On our camera drone, a pair of identical upright plates joins two hanging posts to the rear arm. I need that plate, 60 a year.

Take the arm's axis as zero. The arm is a 25 mm tube that passes squarely through both plates, and it is already in place when they go on. The front one can only come from below. A saddle block under it, 30 mm wide between the plates, has four M3 through bolts 21 below the axis, at 7 and 39 to each side. The posts' axes are 23 to each side. Their clamps lie 33 and 65 below, with M3 screws 16 to either side of each post. A 5 mm spring pin crosses each post at 49 below.

At 3 g the posts bring in 35 N m fore and aft. Above the arm, nothing else holds the plates apart.

The pair works like the flanges of a beam. With 2 mm plates the middles are 32 mm apart, so 35 N m becomes 1.1 kN in the plane of each plate. Spread over four saddle bolts, that is 275 N each, or 46 MPa on the hole's edge. Laser-cut 6061-T6 sheet of 2 mm is enough; it is tumbled and anodised.

A notch 26 mm wide, open at the top, lets the plate come up round the fitted arm with 0.5 mm to spare at each side. The two horns beside it carry holes 8 mm above the axis, for tie bolts with spacers that keep the pair 30 mm apart there.

The plate is 88 wide and reaches 70 below the axis, 5 mm past the last screws. Three windows lighten the field between the clamp rows. They leave a 12 mm strip behind each post for its 5.2 mm pin hole. Even if the full 1.1 kN reached this section, it would see about 25 MPa.

The part in build123d (millimetres):

```python
"""Post head plate."""

from build123d import *

PLATE = 2
M3_CLEAR = 3.4
HALF = 15  # from the tube's axis to a plate
CLAMP_SCREW = 16  # from the tube's axis to each screw
KEY_HOLE = 5.2
POST_X = 23
HEAD_CLAMPS, HEAD_TIE, SADDLE = (-33, -65), 8, (84, 12)  # the first two from the arm's axis; the saddle block is 12 deep
HEAD_KEY = sum(HEAD_CLAMPS) / 2
POST_EDGE = POST_X + CLAMP_SCREW + 5


def clamp_place(clamp):
    """A clamp is (x, y, the angle of its tube) on a plate."""
    return Pos(clamp[0], clamp[1]) * Rot(0, 0, clamp[2])


def clamp_screws(clamps):
    return [tuple((clamp_place(clamp) * Pos(0, side * CLAMP_SCREW)).position)[:2] for clamp in clamps for side in (1, -1)]


def rounded(points, radius):
    with BuildSketch() as outline:
        Polygon(*points, align=None)
        fillet(outline.vertices(), radius)
    return outline.sketch


def holes(points, diameter=M3_CLEAR):
    with Locations(*points):
        Circle(diameter / 2, mode=Mode.SUBTRACT)


def windows(points, width, height, radius=3):
    with Locations(*points):
        RectangleRounded(width, height, radius, mode=Mode.SUBTRACT)


HEAD_SET = [(side * POST_X, y, 90) for side in (1, -1) for y in HEAD_CLAMPS]
SADDLE_BOLTS = [side * POST_X + way * CLAMP_SCREW for side in (1, -1) for way in (1, -1)]
SADDLE_Z = -HALF - SADDLE[1] / 2
HEAD_TIES = [(side * (POST_X + CLAMP_SCREW), HEAD_TIE) for side in (1, -1)]

side = POST_EDGE
with BuildPart() as plate:
    with BuildSketch():
        add(rounded([(side, HEAD_CLAMPS[1] - 5), (side, HEAD_TIE + 5), (13, HEAD_TIE + 5), (13, -13), (-13, -13), (-13, HEAD_TIE + 5), (-side, HEAD_TIE + 5), (-side, HEAD_CLAMPS[1] - 5)], 4))
        holes(clamp_screws(HEAD_SET) + HEAD_TIES + [(x, SADDLE_Z) for x in SADDLE_BOLTS])
        holes([(way * POST_X, HEAD_KEY) for way in (1, -1)], KEY_HOLE)
        windows([(way * (POST_X + 11.5), HEAD_KEY) for way in (1, -1)], 11, 22, 4)
        windows([(0, HEAD_KEY)], 2 * POST_X - 12, 22, 4)
    extrude(amount=PLATE)

result = plate.part
```
